We need a carrier for the small front roller of a toy robot. The roller is 11 mm across and 2.5 mm wide, with a gate mark on one side, and turns on a steel pin 1.2 mm thick and 6 mm long.

Measure from the floor directly under the pin, whose centre is 5.5 mm up. The carrier sits against the underside of the robot's nose at 6.9 mm. There the nose has an opening 6.2 mm wide, across the robot, and 2.6 mm long, centred over the pin. Its upper rim is at 9.6 mm, with free space above to 15 mm. The roller's top stands in a slot through the nose, 4.1 mm wide and 10.5 mm long, also centred over the pin. The underside is at 6.9 mm only within 2.6 mm ahead of the pin and behind it; beyond that it is at 8.15 mm. Two walls 6.4 mm apart stand beside the pin's ends.

The carrier may reach 5 mm ahead of the pin and 15 mm behind it, and must stay 3 mm off the floor. In hard braking the roller takes the robot's whole weight, 1.4 N. It is pushed in by hand, without tools. Quantity: 200,000 a year.

Two cheeks carry the pin and meet in a 1.3 mm bridge behind the roller. The gap between them narrows from 3.7 mm at its open front to 3.5 mm at the bridge, which leaves at least 0.5 mm on each side of the roller for its gate mark. The fork is 6 mm wide, as long as the pin, so the nose's two walls keep the pin in. The hole is 1.188 mm, a light press.

Two prongs, 0.8 mm thick, pass through the opening, and their 0.45 mm barbs latch with 0.25 mm of play. Each bends by about 0.35 mm over 2.95 mm, a strain of 1.5 × 0.8 × 0.35 / 2.95² = 4.8 %. Acetal stands that for a single assembly; ABS would not.

The load goes up through the cheeks into the nose, not through the barbs. The fork is injection moulded, with one slide for the pin's holes. Its underside is 4.1 mm above the floor.

CAD program (build123d, mm):

```python
"""Roller fork. Two cheeks carry the roller's pin and meet behind it; two prongs snap through the nose's floor."""

import math
from build123d import *

WALL = 1.3
DRAFT = 0.8  # degrees
PIN_DRAFT = 0.6  # degrees, on the sides of the gap between the cheeks
SHUT_DRAFT = 3  # degrees, on the edges of openings where the two halves of a mould shut on each other
COVE = 0.6
GRIP = 0.01  # interference of a moulded bore on a steel pin, as a share of its diameter; the nose's two walls keep the pin in
NOSE_FLOOR = 9.6
ROLLER_D = 11
ROLLER_W = 2.5
ROLLER_PIN_D = 1.2
ROLLER_ROOM = 0.45
FORK_W, FORK_GAP, FORK_FRONT, FORK_CHEEK = 6, ROLLER_W + 1.2, 2.4, 2.8  # its fork is as wide as the pin is long; the gap leaves room for the roller's gate mark
FORK_SEAT, FORK_REACH = (ROLLER_D + FORK_CHEEK) / 2, ROLLER_D / 2 + ROLLER_ROOM  # height of the fork's seat in the nose; its bridge lies so far behind the pin
PRONG_T, PRONG_W, SNAP_ROOM = 0.8, 2.4, 0.25  # the fork's two prongs, and the room between their barbs and the nose's floor
BARB = 0.45


def at_x(x):
    return Plane.YZ.offset(x)


def at_y(y):
    return Plane.XZ.offset(-y)


def at_z(z):
    return Plane.XY.offset(z)


def outline(points, inset=0):
    """A closed line through corners (u, v, radius), drawn inset from them."""
    spots = [Vector(p[0], p[1]) for p in points]
    hand = math.copysign(1, sum(a.cross(b).Z for a, b in zip(spots, spots[1:] + spots[:1])))
    bends = []
    for k, p in enumerate(spots):
        a, b = (p - spots[k - 1]).normalized(), (spots[(k + 1) % len(spots)] - p).normalized()
        q = p + Vector(-a.Y - b.Y, a.X + b.X) * (hand * inset / (1 + a.dot(b)))
        r = max(points[k][2] - math.copysign(1, a.cross(b).Z * hand) * inset, 0.25) if len(points[k]) > 2 else 0
        half = math.acos(min(a.dot(b), 1)) / 2
        bends.append([q - a * r * math.tan(half), q + (b - a).normalized() * (r / math.cos(half) - r), q + b * r * math.tan(half)] if r else [q])
    edges = []
    for corner, following in zip(bends, bends[1:] + bends[:1]):
        edges += [Edge.make_three_point_arc(*corner)] if len(corner) > 1 else []
        edges.append(Edge.make_line(corner[-1], following[0]))
    return Wire(edges)


def both(points):
    """A half outline and its mirror image about u = 0."""
    return [*points, *((-p[0], *p[1:]) for p in points[::-1] if p[0])]


def rise(length, angle=DRAFT):
    return abs(length) * math.tan(math.radians(angle))


def rounded(solid, plane, radius):
    """The solid with the edges of its face on that plane rounded."""
    return solid.fillet(radius, [e for e in solid.edges() if all(abs(plane.to_local_coords(e @ t).Z) < 1e-4 for t in (0, 0.5, 1))])


def slab(plane, points, start, end, inset=0):
    return Solid.extrude(Face(plane(start) * outline(points, inset)), plane(end).origin - plane(start).origin)


def post(plane, at, d, start, end, tip=None, edge=0):
    """A round boss or well, d across at its end and wider by the draft at its start; or a cone from d to tip."""
    wide, narrow = (d + 2 * rise(end - start, PIN_DRAFT), d) if tip is None else (d, tip)
    seat = Plane(plane(start).from_local_coords(at), z_dir=plane(end).origin - plane(start).origin)
    solid = Solid.make_cylinder(wide / 2, abs(end - start), seat) if wide == narrow else Solid.make_cone(wide / 2, narrow / 2, abs(end - start), seat)
    return rounded(solid, plane(end), edge) if edge else solid


def bore(plane, at, d, start, end, lead=0):
    """A pin hole from its mouth at start, with a lead-in chamfer."""
    hole = post(plane, at, d, start, end, d)
    return hole.fuse(post(plane, at, d + 2 * lead, start, start + math.copysign(lead, end - start), d)) if lead else hole


def join(*solids):
    add(list(solids))


def cut(*solids):
    add(list(solids), mode=Mode.SUBTRACT)


def keep(solid):
    add(solid, mode=Mode.INTERSECT)


def fork_cheek():
    """Side outline of the roller's fork; it tapers to the bridge."""
    low, flat, rear = FORK_SEAT - FORK_CHEEK, PRONG_W / 2, FORK_REACH + WALL
    taper = rise(rear - flat, SHUT_DRAFT + 1)
    return [(-FORK_FRONT, FORK_SEAT), (-FORK_FRONT, low, 1), (flat, low), (rear, low + taper), (rear, FORK_SEAT - taper), (flat, FORK_SEAT)]


outer, inner, under = FORK_W / 2, FORK_W / 2 - PRONG_T, NOSE_FLOOR + SNAP_ROOM
prong = [(inner - 0.3, FORK_SEAT - 0.5), (outer, FORK_SEAT - 0.5), (outer, under), (outer + BARB, under), (outer + BARB, under + 0.3), (outer - 0.3, under + 1.4),
         (inner, under + 1.4), (inner, FORK_SEAT, 0.25), (inner - 0.3, FORK_SEAT)]
plan = both([(outer, -FORK_FRONT), (outer, PRONG_W / 2), (outer - rise(FORK_REACH), FORK_REACH + WALL, WALL + COVE)])
gap = both([(FORK_GAP / 2, -FORK_FRONT - 1), (FORK_GAP / 2 - rise(FORK_REACH + FORK_FRONT, PIN_DRAFT), FORK_REACH, COVE)])
with BuildPart() as fork:
    join(slab(at_x, fork_cheek(), -FORK_W, FORK_W))
    keep(slab(at_z, plan, 0, NOSE_FLOOR))
    cut(slab(at_z, gap, 0, NOSE_FLOOR))
    join(*(slab(at_y, [(way * p[0], *p[1:]) for p in prong], -PRONG_W / 2, PRONG_W / 2) for way in (1, -1)))
    cut(bore(at_x, (0, ROLLER_D / 2), ROLLER_PIN_D * (1 - GRIP), outer, -outer, 0.2))

result = fork.part
```
